- Roof of a rover's computer bay. It carries a mast and a microphone case.
- Datum: the shelf's top face, z = 0; x rearward from the rover's origin, y = 0 in the middle.
- Two bay sides: inner faces at y = ±66.1, from x = 40 to 132, with 4.5 mm holes at x = 48 and 125.5, z = −10.5, screwed from outside. They have air openings from x = 57 to 80, starting at z = −7.
- Mast feet: 3.4 mm holes at (47, ±55), (122, ±55), screwed from above.
- Microphone case: M3 threads in its underside at (61, ±39), (121, ±39).
- A fan's top is at z = −7.5, x 40–80, y ±20.
- Load: 0.9 kg of mast, screen and camera, centred about 200 mm up; jolts of 1 g.
- 1,000 a year, indoors.

A jolt of 1 g on the mast gives 0.9 × 9.81 × 0.2 = 1.8 N m. Over feet 75 mm apart that is 24 N, which folded 1.9 mm 5052-H32 carries easily.

The plate fills the bay, 92 × 132.2 mm, so it also ties the two sides together. Four tabs fold down 17 mm against them, near the corners. The front tabs end at x = 55, short of the air openings; one long flange would cover their upper ends.

Once the shelf is on, a loose nut inside could be held only through the bay's open front and rear, which is awkward. The tabs therefore have 5.4 mm holes for pressed M4 nuts, and the mast's four points have 4.2 mm holes for pressed M3 nuts. The microphone case has its own threads, so 3.4 mm holes do there, with screws driven from below before the shelf goes on. The middle stays flat, 5.6 mm above the fan.

The part in build123d (millimetres):

```python
"""Shelf."""

import math
from build123d import *

SIDES = (-1, 1)
Y = Vector(0, 1, 0)
Z = Vector(0, 0, 1)
CUT = Mode.SUBTRACT
SHEET = 1.9
M3_HOLE = 3.4
CLINCH_HOLE = 4.2
BAY_X = (40, 132)
MAST_HALF = 68
BAY_SCREWS = (48, 125.5)
BAY_SCREW_Z = -10.5
MAST_FEET = [(47, 55), (122, 55)]
MIC_X = 91
MIC_SCREWS = [(x, y) for x in (-30, 30) for y in (-39, 39)]


def outline(points, radius=0.0, mode=Mode.ADD):
    """A polygon in the current sketch, its corners rounded by radius, or by a point's third number."""
    face = Face(Wire.make_polygon([p[:2] for p in points]))
    for p in points:
        if r := p[2] if len(p) > 2 else radius:
            face = face.fillet_2d(r, [face.vertices().sort_by_distance((*p[:2], 0))[0]])
    add(face if face.normal_at().Z > 0 else -face, mode=mode)


def holes(points, diameter):
    """Round holes in the current sketch."""
    with Locations(*points):
        Circle(diameter / 2, mode=CUT)


def both_sides(points):
    return [(x, s * y) for x, y in points for s in SIDES]


def moved(points, dx=0.0, dy=0.0):
    return [(x + dx, y + dy) for x, y in points]


def side_plane(y):
    """Sketches on it are in x and z; it is extruded toward -y."""
    return Plane.XZ.offset(-y)


def bend(start, end, leg_a, leg_b, t=SHEET, relief=(0, 0)):
    """Turns the sharp outer corner from start to end into a bend. The legs point away from it along the two walls; relief is the length notched beyond each end."""
    start, end, a, b = Vector(start), Vector(end), Vector(leg_a).normalized(), Vector(leg_b).normalized()
    along, half = (end - start).normalized(), math.radians(a.get_angle(b)) / 2
    setback, inward = 2 * t / math.tan(half), (a + b).normalized()
    centre = inward * (2 * t / math.sin(half))
    to_a, to_b = (centre - a * setback).normalized(), (centre - b * setback).normalized()

    def corner(at, reach):
        rim = [inward * -0.5, a * reach - to_a * 0.3, a * reach + to_a * 2 * t, centre, b * reach + to_b * 2 * t, b * reach - to_b * 0.3]
        return Face(Wire.make_polygon([at + p for p in (rim if reach > setback else rim[:2] + rim[3:4] + rim[5:])]))

    extrude(corner(start, setback), amount=(end - start).length, dir=along, mode=CUT)
    for at, way, length in ((start, -along, relief[0]), (end, along, relief[1])):
        if length:
            extrude(corner(at, setback + 0.6 * t), amount=length, dir=way, mode=CUT)
    inner, outer = ([start + centre - v * r for v in (to_a, inward, to_b)] for r in (t, 2 * t))
    section = Wire([Edge.make_three_point_arc(*outer), Edge.make_line(outer[2], inner[2]), Edge.make_three_point_arc(*inner), Edge.make_line(inner[0], outer[0])])
    extrude(Face(section), amount=(end - start).length, dir=along)


(front, tail), half = BAY_X, MAST_HALF - SHEET
with BuildPart() as shelf:
    with BuildSketch():
        outline([(front, -half), (tail, -half), (tail, half), (front, half)])
        holes(both_sides(MAST_FEET), CLINCH_HOLE)
        holes(moved(MIC_SCREWS, MIC_X), M3_HOLE)
    extrude(amount=-SHEET)
    for s in SIDES:
        for start, end, x, relief in ((front, 55, BAY_SCREWS[0], (0, 2)), (118.5, tail, BAY_SCREWS[1], (2, 0))):
            with BuildSketch(side_plane(s * half)):
                outline([(start, 0), (end, 0), (end, -17, 3), (start, -17, 3)])
                holes([(x, BAY_SCREW_Z)], 5.4)  # M4 clinch nut
            extrude(amount=s * SHEET)
            bend((start, s * half, 0), (end, s * half, 0), -s * Y, -Z, relief=relief)

result = shelf.part
```
